On the left flank of a washing drone a satellite aerial stands on a 12 mm tube with a 10 mm bore, and this part holds the tube upright and leads the aerial's cable, with its 8.6 mm plug, down into the open under the body. Taking x from the body's centre and z from its underside, the tube's axis is at x = -88, y = -217 and its foot at z = 40; the body has plate edges at y = -201 and, between them from z = 2.5 to 42.5, a wall between 1 mm gaskets, its face at y = -199.5 from z = 3.5 to 41.5, with two M3 threads at x = -94 and -83, z = 22.5. Shaking puts about 1 N on the aerial, 175 mm above the tube's foot, in bleach spray; a flat cover, to be drawn after this part, will shut the outer side, and 300 are needed a year.

The load is small: 1 N at 175 mm is 0.18 N m, which a deep socket takes with about 10 N at each end. The tube is glued 28 mm deep in a 12.2 mm bore and stands on a shoulder where the hole narrows to 10 mm. That hole runs on to the bottom, so the cable's plug passes from end to end.

The body stays 0.3 mm clear of the plate edges. A tongue, 32 by 36 mm, reaches between the plates to the wall face, so the screws pull against the wall and not the plates.

A pocket open to the outside gives the key a straight way to both screws and leaves 4.5 mm under their heads, the tongue included. A second pocket behind the tube saves plastic. The outer face has five pilot holes for the cover's screws. PETG stands the spray, and the box prints on that flat outer face, with supports inside.

The model, in OpenSCAD:

```openscad
// Mast box left. z = 0 is the belly. The aerial lead runs down through it.

$fn = 96;

APOTHEM = 201;
PLATE = 2.5;
BAY = 40;
Z_BELLY = 476;
GASKET_GAP = 1;
WALL_FACE = 199.5;
WALL_HEIGHT = BAY - 2 * GASKET_GAP;
COAX_WAY = 10;  // an SMA plug or socket passes
MAST_X = -88;
MAST_Y = 217;
MAST_D = 12;
MAST_FROM = 516;
BOX_FRONT = -107;
BOX_REAR = -53;
BOX_STEP = -71;
BOX_STEP_Z = 31;
BOX_HEIGHT = 68;
BOX_OUT = 229;
BOX_COVER_SCREWS = [[-102.5, 63], [-102.5, 39], [-75.5, 39], [-102.5, 6.5], [-75.5, 6.5]];
BOX_SCREWS = [-94, -83];
CLEAR_3 = 3.4;
PILOT = 2.4;  // for 2.9 thread-forming screws
eps = 0.01;

box_side = [
    [BOX_FRONT, 0, 2],
    [BOX_STEP, 0, 2],
    [BOX_STEP, BOX_STEP_Z, 2],
    [BOX_REAR, BOX_STEP_Z, 4],
    [BOX_REAR, BOX_HEIGHT, 4],
    [BOX_FRONT, BOX_HEIGHT, 2]
];

level = PLATE + BAY / 2;

function xy(p) = [p[0], p[1]];
function unit(v) = v / norm(v);

// The arc that rounds a square corner p between its neighbours a and b.
function corner(a, p, b, radius) =
    let (da = unit(a - p), db = unit(b - p), steps = ceil($fn / 4))
    [for (i = [0 : steps])
        let (t = 90 * i / steps)
        p + radius * (da * (1 - sin(t)) + db * (1 - cos(t)))];

// A polygon through square corners [u, v, radius].
module outline(points) {
    n = len(points);
    polygon([
        for (i = [0 : n - 1])
            each corner(xy(points[(i + n - 1) % n]), xy(points[i]), xy(points[(i + 1) % n]), points[i][2])
    ]);
}

// Extrudes a sketch in x and z between two distances to the left.
module side_prism(low, high) {
    rotate([90, 0, 0])
        translate([0, 0, low])
            linear_extrude(high - low)
                children();
}

module pad(u0, u1, v0, v1, radius = 0) {
    translate([u0 + radius, v0 + radius])
        offset(r = radius)
            square([u1 - u0 - 2 * radius, v1 - v0 - 2 * radius]);
}

module discs(d, centres) {
    for (c = centres)
        translate(c)
            circle(d = d);
}

difference() {
    union() {
        side_prism(APOTHEM + 0.3, BOX_OUT)
            outline(box_side);
        side_prism(WALL_FACE, APOTHEM + 0.3 + eps)
            pad(BOX_FRONT + 2, BOX_STEP - 2, level + 1 - WALL_HEIGHT / 2, level - 1 + WALL_HEIGHT / 2);
    }

    side_prism(APOTHEM + 3, BOX_OUT + eps) {
        pad(BOX_FRONT + 8.5, BOX_STEP - 8, 4, MAST_FROM - Z_BELLY - 3, 2);
        pad(BOX_STEP, BOX_REAR - 3, BOX_STEP_Z + 4, BOX_HEIGHT - 3, 2);
    }

    translate([MAST_X, -MAST_Y, MAST_FROM - Z_BELLY])
        cylinder(d = MAST_D + 0.2, h = BOX_HEIGHT - (MAST_FROM - Z_BELLY) + eps);
    translate([MAST_X, -MAST_Y, -eps])
        cylinder(d = COAX_WAY, h = BOX_HEIGHT + 2 * eps);

    side_prism(WALL_FACE - eps, APOTHEM + 3 + eps)
        discs(CLEAR_3, [for (x = BOX_SCREWS) [x, level]]);
    side_prism(BOX_OUT - 9, BOX_OUT + eps)
        discs(PILOT, BOX_COVER_SCREWS);
}
```
